Design the floor of a warehouse robot's welded frame, 300 a year. The robot's outline is 1,280 x 800 mm, with ends of R700 and corners of R130, inside a skirt whose inner face is 2 mm outside that outline. The floor's underside is 25 mm above the ground. From the robot's centre, two 200 mm wheels turn at x = 0, from y = 347 outward, with their axles 100 mm up. Their carriers start at y = 322, and both move 10 mm up and down. Four castors at x = ±425, y = ±245 sweep a radius of up to 90 mm at floor level. A camera looks down at the centre through a 60 mm opening. A 22 kg battery, 278 x 270 mm, stands at x = 381.5. Upright plates of 5 to 16 mm are welded on top and need locating. Frame bending pulls the floor lengthwise with about 5 kN, and crosswise with up to 10 kN near x = -150. Rubber buffers with M6 studs stand at x = 120, y = ±332. The pillars of the corner lights and the electrical units are screwed down with M4, the charging block with two M5 at x = 621.5, y = ±62. Four closed tubes and two closed boxes are welded on top as well.

The job is mostly position: many uprights, wheels and screws find their places from this one sheet. Laser-cut 6 mm S235 does that without tooling, and pulls of 5 and 10 kN are little for a plate this wide. The edge lies 1.8 mm outside the outline, which leaves 0.2 mm to the skirt for welding.

The wheel notches are 180 mm long and start at y = 294. A wheel at its lowest cuts the floor over about 160 mm, so some 10 mm remain at each end. The castor wells are 194 x 186 mm, at least 3 mm clear of the sweep. Under the battery a 208 x 200 mm opening saves almost 2 kg and leaves a 35 mm rim to stand on.

Slots 12.2 mm long, and 0.2 mm wider than each plate, take the tabs of most uprights. Small holes under the closed tubes and boxes vent and drain them. M4, M5 and M6 threads are tapped straight through the sheet.

The model, in CadQuery:

```python
"""Base plate. The origin is the robot's centre, on the plate's underside, 25 above the ground; the front is at -x."""

from math import asin, cos, degrees, radians, sin
import cadquery as cq

LENGTH = 1280
WIDTH = 800
END_R, CORNER_R = 700, 130
END_X = END_R - LENGTH / 2  # centre of the front arc
CORNER_Y = WIDTH / 2 - CORNER_R
END_ANGLE = degrees(asin(CORNER_Y / (END_R - CORNER_R)))
CORNER_X = (END_R - CORNER_R) * cos(radians(END_ANGLE)) - END_X
LIGHT_X = 305
LENS_SCREW_IN = 16
LENS_SCREW_ANGLE = 222
PANEL_IN = 6
PANEL_T = 4
PANEL_POSTS = (-25, -12.5, 12.5, 25)  # degrees round the end
COVER_SCREW_X = 289
COVER_SCREW_ANGLE = 16.5
PORT_D = 60  # the camera looks through this
ARCH_Y = 373
ARCH_BOSS_R = 121
SKIRT_T = 4
SKIRT_OUT = 6
BASE_T = 6
WELD_GAP = 0.2
WEB_Y = 141
WEB_T = 8
WEB_X = 528
CROSS_T = 8
CROSS_X = (-62, 95)
OUTRIGGER_TAB = 230
STAY_T = 10
STAY_TAB = 210
BEAM_X = -150
BEAM_T = 16
BULKHEAD_T = 6
BULKHEAD_X = (-WEB_X, -352, 235, WEB_X - BULKHEAD_T)
WHEEL_NOTCH_L, WHEEL_NOTCH_Y = 180, 294
CASTOR_X = 425
CASTOR_Y = 245
CASTOR_WELL = (194, 186)
BRACKET_IN = 18
POST_T = 5
POST_IN = PANEL_IN + PANEL_T + 0.07
TAB_W = 12
WEB_TABS = (-450, -250, 150, 450)
WALL_TABS = (-100, 100)
ARM_Y = 322
ARM_T = 20
BUFFER_X = 120
BUFFER_Y = ARM_Y + ARM_T / 2
PIVOT_X = -215
BUSH_FLANGE = 1.5
CRANK_ARM = 60
LEVER_ARM = 70
CRANK_SWING = 30
TRACK_X = 200
CRANK_REACH = CRANK_ARM * cos(radians(CRANK_SWING))
SHAFT_X = (-TRACK_X - CRANK_REACH, TRACK_X - CRANK_REACH)
STAND_X = (-165, 193)
STAND_Y = 285
SCREW_Y = 65
NUT_X = SHAFT_X[0] - LEVER_ARM * sin(radians(CRANK_SWING))
NUT_TRAVEL, OVERRUN = 2 * LEVER_ARM * sin(radians(CRANK_SWING)), 2
UNIT_W = 84
CARRIER_L = 40
THRUST_L = 41
THRUST_X = NUT_X + NUT_TRAVEL + CARRIER_L / 2 + OVERRUN
BELL_PIN = 52
BELL_X = THRUST_X + THRUST_L
UNIT_X = BELL_X + BELL_PIN
CHEEK_T, WELDED_PLAY = 12, 0.4
CHEEK_Y = UNIT_W / 2 + BUSH_FLANGE + WELDED_PLAY  # from the axis of the lift's screw, at SCREW_Y, to the two upright plates beside it
BATTERY_X = 381.5
BATTERY_L = 278
BATTERY_W = 270
CONVERTER_AT = (-440, -105)
CONVERTER_HOLES = 124
DRIVE_HOLES = 136
LIFT_DRIVE_AT = (-262, -85)
ANTENNA_X = -430
ANTENNA_Y = 384
ANTENNA_OUT = 25
COMPUTER_AT = (-440, 28)
COMPUTER_HOLES = (120, 184)
SOUNDER_AT, SOUNDER_HOLES = (-590, 0), 56
CHARGE_X = 609
CHARGE_L = 25
CHARGE_BOLTS = 124
SIDES = (-1, 1)  # left, right
CORNERS = [(end, side) for end in SIDES for side in SIDES]


def polar(r, angle, centre=(0, 0)):
    return centre[0] + r * cos(radians(angle)), centre[1] + r * sin(radians(angle))


def grid(length, width, centre=(0, 0)):
    """The corners of a hole pattern; two holes if one of its sizes is 0."""
    return sorted({(centre[0] + i * length / 2, centre[1] + j * width / 2) for i, j in CORNERS})


def turned(x, y, angle=90):
    return cq.Location((x, y, 0), (0, 0, 1), angle)


def on_ends(inset, angles):
    """Along the front and rear arcs, so many degrees round from the middle."""
    return [turned(*polar(e * (END_R - inset), a, (-e * END_X, 0)), 90 + a) for e in SIDES for a in angles]


def plan(inset):
    y = WIDTH / 2 - inset
    px, py = polar(END_R - inset, 180 - END_ANGLE, (END_X, 0))
    return (
        cq.Workplane("XY")
        .moveTo(CORNER_X, -y)
        .lineTo(-CORNER_X, -y)
        .tangentArcPoint((px, -py), relative=False)
        .tangentArcPoint((px, py), relative=False)
        .tangentArcPoint((-CORNER_X, y), relative=False)
        .lineTo(CORNER_X, y)
        .tangentArcPoint((-px, py), relative=False)
        .tangentArcPoint((-px, -py), relative=False)
        .tangentArcPoint((CORNER_X, -y), relative=False)
        .close()
    )


LENS_SCREWS = [(-LIGHT_X - 25, LENS_SCREW_IN - WIDTH / 2), polar(CORNER_R - LENS_SCREW_IN, LENS_SCREW_ANGLE, (-CORNER_X, -CORNER_Y))]
ALL_LENS_SCREWS = [(-e * x, -s * y) for e, s in CORNERS for x, y in LENS_SCREWS]
STANDS = [(x, s * STAND_Y) for x in STAND_X for s in SIDES]
STAY_BOX_X = (PIVOT_X + BEAM_X) / 2
BUFFERS = grid(0, 2 * BUFFER_Y, (BUFFER_X, 0))
FLOOR_UNIT_SCREWS = grid(DRIVE_HOLES, 0, LIFT_DRIVE_AT) + grid(*COMPUTER_HOLES, COMPUTER_AT) + grid(CONVERTER_HOLES, 0, CONVERTER_AT) + grid(0, SOUNDER_HOLES, SOUNDER_AT)
TAB_SLOTS = [  # places and plate thickness
    ([(x, s * (WEB_Y + WEB_T / 2)) for x in WEB_TABS for s in SIDES], WEB_T),
    *[([turned(x + t / 2, y) for x in xs for y in WALL_TABS], t) for xs, t in ((CROSS_X, CROSS_T), (BULKHEAD_X, BULKHEAD_T), ([BEAM_X - BEAM_T / 2], BEAM_T))],
    ([turned(CROSS_X[1] + CROSS_T / 2, s * OUTRIGGER_TAB) for s in SIDES], CROSS_T),
    ([turned(x, s * STAY_TAB) for x in (PIVOT_X, BEAM_X) for s in SIDES], STAY_T),
    (grid(0, 2 * CHEEK_Y + CHEEK_T, (UNIT_X, SCREW_Y)), CHEEK_T),
    (grid(2 * COVER_SCREW_X, WIDTH - 2 * BRACKET_IN - POST_T), POST_T),
    (on_ends(BRACKET_IN + POST_T / 2, (-COVER_SCREW_ANGLE, COVER_SCREW_ANGLE)), POST_T),
    (grid(0, 2 * (ANTENNA_Y - ANTENNA_OUT) + POST_T, (ANTENNA_X, 0)), POST_T),
    (grid(2 * ARCH_BOSS_R, 2 * ARCH_Y - POST_T), POST_T),
    (on_ends(POST_IN + POST_T / 2, PANEL_POSTS), POST_T),
]
BASE_THREADS = {4: ALL_LENS_SCREWS + FLOOR_UNIT_SCREWS, 5: grid(0, CHARGE_BOLTS, (CHARGE_X + CHARGE_L / 2, 0)), 6: BUFFERS}

wheel_notches = (
    cq.Workplane("XY")
    .pushPoints(grid(0, WIDTH))
    .rect(WHEEL_NOTCH_L, WIDTH - 2 * WHEEL_NOTCH_Y)
    .extrude(BASE_T)
    .edges("|Z")
    .fillet(12)
)
battery_opening = (
    cq.Workplane("XY")
    .center(BATTERY_X, 0)
    .rect(BATTERY_L - 70, BATTERY_W - 70)
    .extrude(BASE_T)
    .edges("|Z")
    .fillet(30)
)

plate = plan(SKIRT_T - SKIRT_OUT + WELD_GAP).extrude(BASE_T).cut(wheel_notches).cut(battery_opening)
plate = plate.pushPoints(grid(2 * CASTOR_X, 2 * CASTOR_Y)).slot2D(*CASTOR_WELL).cutBlind(BASE_T)
# vent and drain the tubes and the stays' boxes
plate = plate.pushPoints(STANDS + grid(0, 2 * STAY_TAB, (STAY_BOX_X, 0))).circle(BASE_T).cutBlind(BASE_T)
plate = plate.pushPoints([(0, 0)]).circle(PORT_D / 2).cutBlind(BASE_T)
for places, thickness in TAB_SLOTS:
    plate = plate.pushPoints(places).rect(TAB_W + WELD_GAP, thickness + WELD_GAP).cutBlind(BASE_T)
for d, places in BASE_THREADS.items():
    plate = plate.pushPoints(places).circle(d / 2).cutBlind(BASE_T)

result = plate
```
